An air-logic control box rides on the post of a manipulator. Design the part that holds everything except the cover. Origin: the middle of its back, outside, with x across and y up.

- Four M8 U-bolt legs pass at (±45, ±55) and clamp the back between spacers and an 8 mm valve plate, 220 wide and 290 high.
- A hose fitting of 25 mm enters at (-76, 0).
- Through the underside, 35 mm from the back: a 12 mm tube in a 20 mm grommet at x = 42, and five M16 unions at x = 12, -14, -40, -66 and -92.
- The valves stand up to 100 mm from the back.
- The cover closes front and both sides. It is 236 wide inside with 2 mm corner radii, 118 deep inside and 330 high. Its four M5 screws are at (±90, ±148).

The valves weigh about 3 kg. Indoors, 60 a year.

The cover closes three sides, so this part needs only a back, a top and a floor. I fold it from one sheet of 2 mm DC01, with all holes cut by laser while it is flat. The U-bolts clamp the valve plate through the back, so the sheet carries little.

It is 232 mm wide, which keeps its edges clear of the cover's corner radii. Top and floor end in lips of 27 mm, folded first, that stiffen the front edge. Holes of 6.4 mm in them take clinch nuts for the cover's screws, because 2 mm of sheet is too thin for an M5 thread.

The lips leave an opening 276 mm high, less than the valve plate's 290. The plate therefore slides in from an open side before the cover goes on. The unions get 17 mm holes and the hose fitting 26. Paint protects the steel.

CAD program (FreeCAD, mm):

```python
"""Box body."""

import FreeCAD as App
import Part
from FreeCAD import Vector

U_BOLT_Y = 45
BOX_W = 240
BOX_H = 330
BOX_D = 120
BOX_T = 2
BOX_BEND = 2
BOX_LIP = 27
BOX_BOLT_Y = 55
BOX_SCREW = (90, 148)
PORT_Z = 35
BUNDLE_X = -76
OUTLETS = [(42, 12), (12, 8), (-14, 8), (-40, 8), (-66, 8), (-92, 8)]  # place and tube size: handle, grip twice, reel sensor, tilt twice
OUTLET_HOLES = {12: 20, 8: 17}  # for a grommet and for the bulkhead unions
GLAND_THREAD = 25
CLEAR = {4: 4.5, 5: 5.5, 6: 6.6, 8: 9, 10: 11, 12: 13.5, 16: 17.5, 20: 22}
UP = Vector(0, 0, 1)
RIGHT = Vector(0, -1, 0)


def four(x, y):
    return [(x, y), (-x, y), (-x, -y), (x, -y)]


BOX_BOLTS, BOX_SCREWS = four(U_BOLT_Y, BOX_BOLT_Y), four(*BOX_SCREW)
BOX_INSIDE_W = BOX_W - 2 * (BOX_T + BOX_BEND)
BOX_INSIDE_D = BOX_D - BOX_T
CLINCH_HOLE = 6.4


def block(inset, radius):
    """A block over the full width, inset from the outside, with its long edges rounded."""
    box = Part.makeBox(
        BOX_INSIDE_W, BOX_H - 2 * inset, BOX_INSIDE_D - 2 * inset,
        Vector(-BOX_INSIDE_W / 2, inset - BOX_H / 2, inset),
    )
    return box.makeFillet(radius, [e for e in box.Edges if e.BoundBox.XLength > 1])


def hole(point, radius, way=UP):
    """A cutter through the sheet at point, along way."""
    return Part.makeCylinder(radius, 4 * BOX_T, point - way * (2 * BOX_T), way)


opening = Part.makeBox(
    BOX_INSIDE_W, BOX_H - 2 * BOX_LIP, BOX_D,
    Vector(-BOX_INSIDE_W / 2, BOX_LIP - BOX_H / 2, BOX_INSIDE_D / 2),
)
body = block(0, BOX_BEND + BOX_T).cut(block(BOX_T, BOX_BEND)).cut(opening)

holes = [hole(Vector(x, y, 0), CLEAR[8] / 2) for x, y in BOX_BOLTS]
holes.append(hole(Vector(BUNDLE_X, 0, 0), GLAND_THREAD / 2 + 0.5))
holes += [hole(Vector(x, y, BOX_INSIDE_D), CLINCH_HOLE / 2) for x, y in BOX_SCREWS]
for x, d in OUTLETS:
    holes.append(hole(Vector(x, -BOX_H / 2, PORT_Z), OUTLET_HOLES[d] / 2, RIGHT))

result = body.cut(holes).removeSplitter()
Part.show(result)
```
